Two rails run along the belly of a 120 kg drone and carry whatever is hung in its payload bay. This is one of them; y is measured aft from the wing's leading edge.

- It passes three frames, at y 4 to 6, 388 to 390 and 696 to 700, through openings 20.4 mm square with 2 mm corners. The fuel tank's bay lies between the outer two: the first shuts it off from the electrics, and the last is the firewall, with the engine behind it.
- A tapped bar, 12 wide, 8 high and 290 long, lies inside it, centred at y 160. Its M5 threads are at y 35, 85, 135, 185, 235 and 285, and screws enter from below.
- An antenna plate is riveted underneath at y 500, and an angle on each side at y 681, all with 4.8 mm rivets.
- The payload pulls 200 N down on each rail in a 3.8 g pull-up, between the first two frames.
- It is bonded in its frames and must not rust.
- 40 a year.

The frames fix a 20 mm square outside, and the tapped bar needs a hollow inside, so this is a length of stock square tube in 6061-T6, sawn and drilled in a jig. A 2 mm wall leaves 16 mm inside for the 12 mm bar. The outside corners are rounded to 2.5 mm. Stock tube often comes with sharp ones, which would foul the frames' 2 mm corners by 0.5 mm; such a tube must first be rounded along its whole length.

Taken as a single load in the middle of the 384 mm span, 200 N gives 19 N m. Across a screw hole the section modulus is about 600 mm³, so the stress is 32 MPa, far below yield.

The six 5.5 mm screw holes and the 4.9 mm antenna rivet hole go through the lower wall only, and the upper wall stays whole. At y 681 one 4.9 mm hole crosses both side walls, for the two angles. The tube runs from y -8 to 712, 12 mm past the outer frames, so that the glue has a fillet on both faces of each.

With open ends, fuel vapour could pass through the unused screw holes and the 16 mm hollow from the tank's bay to the electrics and the engine, and a fire could pass the firewall. So each end is closed with a plug: a 10 mm length of 15 mm square aluminium bar, flush with the tube's end and bedded in firewall sealant, which fills the 0.5 mm gap all round. The plugs are pieces of their own, because the front one can only go in after the tapped bar. It reaches to y 2, 13 mm short of the bar. The model below is the tube alone, with both ends open, so two plugs must still be made and fitted for each rail.

The model, in CadQuery:

```python
"""Payload rail."""

import cadquery as cq

FIREWALL_T = 4
FIREWALL_Y = 700
FRONT_FRAME_Y = 4
BAR = 20
BAR_WALL = 2
OVERHANG = 12
CLEAT_HOLE = 15
RIVET_HOLE = 4.9
RAIL_HOLES = range(35, 286, 50)
ANTENNA_Y = 500


def box_tube(w, h, wall, r, y0, y1):
    section = cq.Workplane("XZ", origin=(0, y0, 0))
    outside = section.rect(w, h).extrude(y0 - y1).edges("|Y").fillet(r)
    inside = section.rect(w - 2 * wall, h - 2 * wall).extrude(y0 - y1).edges("|Y").fillet(r - wall)
    return outside.cut(inside)


FIREWALL_FACE = FIREWALL_Y - FIREWALL_T
RAIL_SIZES = (BAR, BAR, BAR_WALL, 2.5, FRONT_FRAME_Y - OVERHANG, FIREWALL_Y + OVERHANG)

# Holes made in a jig
underside = cq.Workplane("XY", origin=(0, 0, -BAR / 2))
rail_holes = underside.pushPoints([(0, y) for y in RAIL_HOLES]).circle(5.5 / 2).extrude(7)
antenna_hole = underside.center(0, ANTENNA_Y).circle(RIVET_HOLE / 2).extrude(7)
cleat_hole = (
    cq.Workplane("YZ", origin=(0, FIREWALL_FACE - CLEAT_HOLE, 0))
    .circle(RIVET_HOLE / 2)
    .extrude(BAR, both=True)
)

result = box_tube(*RAIL_SIZES).cut(rail_holes).cut(antenna_hole).cut(cleat_hole)  # a plug in firewall sealant closes each end, the front one once the tapped bar is in
```
